In a floor robot's wheel gearbox this gear takes the motor's speed down 4.5 to 1 and passes it on. It turns on a fixed 2 mm steel pin between two bosses, 6 and 4.5 mm across, whose faces are at z 0 and z 8.25. The motor's pinion has 12 teeth of module 0.5 at 16.5 mm, reaching z 3.95. The next wheel has 46 teeth of module 0.6 at 17.4 mm, from z 4.55 to 7.75; a 6 mm boss under it reaches z 4.1. Both are acetal, with 20° teeth; the pinion's profile shift is +0.3, the wheel's −0.3. Peak torque is 0.022 N m, speed about 1,000 rpm, in grease. Two go into each robot, so 120,000 a year.

Both neighbours are acetal, so this gear is nylon: unlike plastics wear less on each other. Wheel and pinion are one moulding, which needs no joint to carry torque.

The wheel has 54 teeth of module 0.5 and is 3 mm wide. Its tips reach 13.8 mm, 0.6 mm clear of the next gear's boss. The pinion has 12 teeth of module 0.6. So few would be undercut at 20°, and a profile shift of +0.3 prevents that; the wheel's −0.3 keeps the centre distance standard. At the peak a pinion tooth carries 0.022 / 0.0036 = 6 N over 3.2 mm, about 11 MPa.

A ring-shaped recess 1.4 mm deep thins the web to 1.6 mm, nearer to the rim's thickness. The bore has 0.2 mm of play on the pin, and the gear 0.35 mm along it. Plastic enters all round the bore, which keeps the teeth round, and a 4.6 mm countersink then removes the gate's scar inside the thrust face.

The model, in build123d:

```python
"""First gear. The lower boss's face, z 0 in the brief, is at z 2.35 here."""

from math import acos, copysign, cos, degrees, pi, radians, sin, tan
from build123d import *

DRAFT = 0.6  # degrees
PLAY = 0.2  # between mouldings that fit or run
SIDES = (1, -1)  # a tooth's two flanks
PIN_D = 2.0
STAGES = [(0.5, 12, 54), (0.6, 12, 46), (0.7, 12, 42)]  # module, pinion, wheel: 60.4 to 1
SHIFT, BACKLASH = 0.3, 0.12
LEVELS = [(2.8, 5.8), (6.9, 10.1), (10.7, 14.9)]  # each stage's wheel
GEAR_HUB_D = 6.0
PIN_SINK_D = 4.6


def polar(radius, angle):
    return radius * cos(radians(angle)), radius * sin(radians(angle))


def level(z):
    return Plane.XY.offset(z)


def extrude_drafted(source, amount, angle=DRAFT, mode=Mode.ADD):
    """Extrudes a sketch, or the one that waits in a builder, with its sides leaning in by angle."""
    waiting = isinstance(source, BuildPart)
    face = (source.pending_faces if waiting else source.faces())[0]
    base = Plane(face.center(), z_dir=face.normal_at() * copysign(1, amount))
    plain = extrude(None if waiting else source, amount, mode=Mode.PRIVATE)
    solids = [s.draft([f for f in s.faces() if abs(f.normal_at().dot(base.z_dir)) < 0.01], base, angle) if angle else s for s in plain.solids()]
    if mode != Mode.PRIVATE:
        add(solids, mode=mode)
    return Part() + solids


def posts(points, d, start, end, angle=DRAFT, mode=Mode.ADD, on=Plane.XY):
    """Round bosses, d across at start."""
    with BuildSketch(on.offset(start)) as circles:
        with Locations(*points):
            Circle(d / 2)
    return extrude_drafted(circles.sketch, end - start, angle, mode)


def holes(points, d, start, end, angle=0.0, on=Plane.XY):
    posts(points, d, start, end, angle, Mode.SUBTRACT, on)


def gear_outline(module, teeth, is_pinion, z):
    """Involute teeth of 20 degrees. A pinion has a tooth on its x axis, a wheel a gap."""
    shift, pressure, pitch = SHIFT if is_pinion else -SHIFT, radians(20), module * teeth / 2
    base, tip, root = pitch * cos(pressure), pitch + module * (0.9 + shift), pitch - module * (1.25 - shift)
    thickness = module * (pi / 2 + 2 * shift * tan(pressure)) - BACKLASH / 2

    def half_angle(r):
        roll = acos(min(base / r, 1))
        return degrees(thickness / 2 / pitch + tan(pressure) - pressure - tan(roll) + roll)

    foot = root - 0.2
    radii = [foot + (tip - foot) * k / 7 for k in range(8)]
    flanks = [[polar(r, side * half_angle(r)) for r in radii] for side in SIDES]
    with BuildSketch() as tooth:
        with BuildLine():
            for flank in flanks:
                Spline(*flank)
            Line(flanks[0][0], flanks[1][0])
            Line(flanks[0][-1], flanks[1][-1])
        make_face()
    with BuildSketch(level(z)) as outline:
        Circle(root)
        with PolarLocations(0, teeth, 0 if is_pinion else 180 / teeth):
            add(tooth.sketch)
    return outline.sketch


def gate_sink(d, bore, end):
    """A 90 degree countersink, inside a hub's thrust face."""
    holes([(0, 0)], d, end, end + (d - bore) / 2, 45)


stage = 0

(module, _, teeth), (next_module, next_teeth, _) = STAGES[stage : stage + 2]
low, high = LEVELS[stage]
top = LEVELS[stage + 1][1] + 0.3
with BuildPart() as gear:
    extrude(gear_outline(module, teeth, False, low), high - low)
    extrude(gear_outline(next_module, next_teeth, True, high), top - high)
    posts([(0, 0)], GEAR_HUB_D, low, low - 0.3, 0)
    with BuildSketch(level(low)):
        Circle(module * teeth / 2 - 3)
        Circle(4, mode=Mode.SUBTRACT)
    extrude(amount=1.4, mode=Mode.SUBTRACT)
    holes([(0, 0)], PIN_D + PLAY, 0, top)
    gate_sink(PIN_SINK_D, PIN_D + PLAY, low - 0.3)

result = gear.part
```
